- End stop and hand-friendly end for a sliding steel lever.
- Datum: the shoulder at the bar's end, z outward.
- The bar is 12.7 mm across. From the shoulder a stud M8 × 1 stands out to z 9.5, its first 2 mm relieved to 6.5 mm.
- The cap must seat on the shoulder and hide the bar's sharp edge.
- The lever slides through a 12.9 mm hole in a hub 30 mm across; the cap must not enter it.
- Loads are light: the knock as the bar slides home, and the push of a palm.
- Oily hands, indoors.
- Two on each press, so 8,000 a year.

A knock and a palm ask little of the material, so free-cutting steel 11SMnPb30 serves. The cap is turned, drilled and tapped from 16 mm bright bar, then zinc plated.

At 16 mm it overlaps the 12.9 mm hole by 1.5 mm all round. A mouth of 13 mm, 1 mm deep, slips over the bar's end and covers its edge. The thread runs 12.5 mm beyond the mouth, 3 mm more than the stud, so the cap tightens on the shoulder and not on the stud's tip. The drill goes deeper than the thread to give the tap room. With a length of 18 mm, 1.5 mm of metal stays beyond the drill's point. Both rims have 0.6 mm chamfers for the hand.

The model, in CadQuery:

```python
"""Lever cap. The open rim lies at z = 0 and the closed end at z = -18, so z runs opposite to the brief's; the bar's shoulder seats at z = -1."""

from math import radians, tan
import cadquery as cq

M8 = 8
M8_CORE = 7
DRILL_POINT = 140
CAP_D, CAP_L, CAP_EDGE, CAP_MOUTH_D = 16, 18, 0.6, 13
CAP_MOUTH, CAP_THREAD, CAP_HOLE = 1, 13.5, 15.2


def point(d):
    """Length of a drill's point."""
    return d / 2 / tan(radians(DRILL_POINT / 2))


def drilled(d, depth):
    """A blind hole down from z = 0."""
    return (
        cq.Workplane("XZ")
        .polyline([(0, 0), (0, -depth - point(d)), (d / 2, -depth), (d / 2, 0)])
        .close()
        .revolve(360, (0, 0, 0), (0, 1, 0))
    )


cap = (
    cq.Workplane("XY")
    .circle(CAP_D / 2)
    .extrude(-CAP_L)
    .edges("%CIRCLE")
    .chamfer(CAP_EDGE)
    .faces(">Z")
    .workplane()
    .cboreHole(M8, CAP_MOUTH_D, CAP_MOUTH, CAP_THREAD)
    .cut(drilled(M8_CORE, CAP_HOLE))
)

result = cap
```
